A round cover closes the shoulder motor's housing on a painting arm. The housing is kept at about 1 kPa with clean air so that solvent vapour stays out, and the joint between the two needs a seal. The cover comes off for service.

All sizes are about the housing's axis:
- housing face: a ring from Ø180 to about Ø195, with four M5 threads on Ø183 at 0, 90, 180 and 270°, each in a Ø14 rib that runs inward;
- cover rim: Ø186 inside, about Ø195 outside, with a boss at each screw;
- the faces stand 1.2 mm apart when the screws are tight;
- relief pressure 2 kPa, protection IP54;
- oil mist, and solvent vapour from outside;
- 300 a year.

A flat ring is enough at 2 kPa, and it forgives small errors in two machined castings. It is cut from 1.5 mm NBR sheet on a steel-rule die, which suits 300 a year without a mould. Closing the gap to 1.2 mm squeezes the sheet by a fifth.

The ring runs from Ø182 to Ø195. It covers nearly the whole contact between rim and housing and does not hang into the motor's room. The screws stand at a radius of 91.5 mm, almost on the ring's inner edge, so a plain ring would be cut open there. A round land of 7.25 mm radius therefore surrounds each 5.5 mm hole and lies on the housing's rib. Outside the hole 3.25 mm of rubber remains, so the seal runs unbroken past every screw. Once the screws are in, they also keep the gasket from shifting.

The model, in build123d:

```python
"""J2 gasket."""

from typing import NamedTuple
from build123d import *

X = Vector(1, 0, 0)
Y = Vector(0, 1, 0)
PITCH = {2: 0.4, 3: 0.5, 4: 0.7, 5: 0.8, 6: 1, 8: 1.25, 10: 1.5, 12: 1.75}  # ISO 261 coarse
CLEARANCE = {2: 2.4, 3: 3.4, 4: 4.5, 5: 5.5, 6: 6.6, 8: 9, 10: 11, 12: 13.5}  # ISO 273 medium
HEAD = {2: 3.8, 3: 5.5, 4: 7, 5: 8.5, 6: 10, 8: 13, 10: 16, 12: 18}  # ISO 4762
COUNTERBORE = {3: 6, 4: 8, 5: 10, 6: 12, 8: 15, 10: 18, 12: 22}
GASKET_SHEET, GASKET = 1.5, 1.2  # free, and as the screws squeeze it


def on(point, out, x=None):
    """The place at a point whose z points along out."""
    return Location(Plane(point, x_dir=x or (Y if abs(out.X) > 0.9 else X), z_dir=out))


def bolt_circle(place, d, count, start=0.0):
    return [(place * Rot(0, 0, start + 360 * k / count) * Pos(d / 2, 0)).position for k in range(count)]


class Holes(NamedTuple):
    """Like holes in one face. kind: drill, sink (flat-bottomed), ream or tap; depth is that of the full diameter or thread."""

    name: str
    spots: list
    out: Vector
    d: float
    depth: float
    kind: str = "drill"
    fine: float = 0

    @property
    def pitch(self):
        return self.fine or PITCH[self.d]

    @property
    def pilot(self):
        """Diameter and depth of the hole that is drilled first."""
        if self.kind == "tap":
            return round((self.d - self.pitch) * 10 + 0.01) / 10, self.depth + 2 * self.pitch
        return (self.d - 0.2, self.depth + 1) if self.kind == "ream" else (self.d, self.depth)

    @property
    def flat(self):
        """Seats, and the pilots of large threads, have a flat bottom."""
        return self.kind == "sink" or self.kind == "tap" and self.d > 16

    def within(self, place):
        """The same holes in the coordinates of a piece that stands at place."""
        plane = Plane(place)
        return self._replace(spots=[plane.to_local_coords(Vector(p)) for p in self.spots], out=plane.to_local_coords(plane.origin + self.out))

    def threads(self):
        ends = [[[round(v, 3) for v in p] for p in (Vector(s), Vector(s) - self.out * self.depth)] for s in self.spots]
        return [{"male": False, "d": self.d, "pitch": self.pitch, "from": a, "to": b} for a, b in ends]


class Screws(NamedTuple):
    """Like socket screws. spots lie on the tapped face, out points to the heads, grip is what lies under them."""

    name: str
    spots: list
    out: Vector
    size: int
    grip: float
    length: int

    def seats(self, above=0.0):
        return [Vector(p) + self.out * (self.grip + above) for p in self.spots]

    def tapped(self, depth=None):
        return Holes(self.name, self.spots, self.out, self.size, depth or self.length - self.grip + 1.5 * PITCH[self.size], "tap")

    def clear(self):
        return Holes(self.name, self.seats(), self.out, CLEARANCE[self.size], self.grip + 0.5)

    def clear_from_joint(self):
        return Holes(self.name, self.spots, -self.out, CLEARANCE[self.size], self.grip + 2)

    def sunk(self, depth, d=None):
        return Holes(self.name + " seat", self.seats(depth), self.out, d or COUNTERBORE[self.size], depth, "sink")


SHOULDER_X, SHOULDER_Z = 200, 488


def j2(y):
    return Vector(SHOULDER_X, y, SHOULDER_Z)


BARREL_RIGHT = 120
BARREL_ROOM = 180
J2_COVER_SCREWS = Screws("J2 cover screw", bolt_circle(on(j2(BARREL_RIGHT), Y), 183, 4), Y, 5, 10, 20)
J2_COVER_AT = on(j2(BARREL_RIGHT + GASKET), Y)
J2_COVER_R = 98


def disc(r):
    return Face(Wire.make_circle(r))


outer = disc(J2_COVER_R - 0.5)
inner = disc(BARREL_ROOM / 2 + 1)
screws = J2_COVER_SCREWS
place = J2_COVER_AT
thickness = GASKET_SHEET

spots = [(p.X, p.Y) for p in screws.tapped().within(place).spots] if screws else []
with BuildPart() as sheet:
    with BuildSketch():
        add(outer)
        with BuildSketch(mode=Mode.SUBTRACT):
            add(inner)
            if spots:
                with Locations(*spots):
                    Circle(HEAD[screws.size] / 2 + 3, mode=Mode.SUBTRACT)
        if spots:
            with Locations(*spots):
                Circle(CLEARANCE[screws.size] / 2, mode=Mode.SUBTRACT)
    extrude(amount=thickness)

result = sheet.part
```
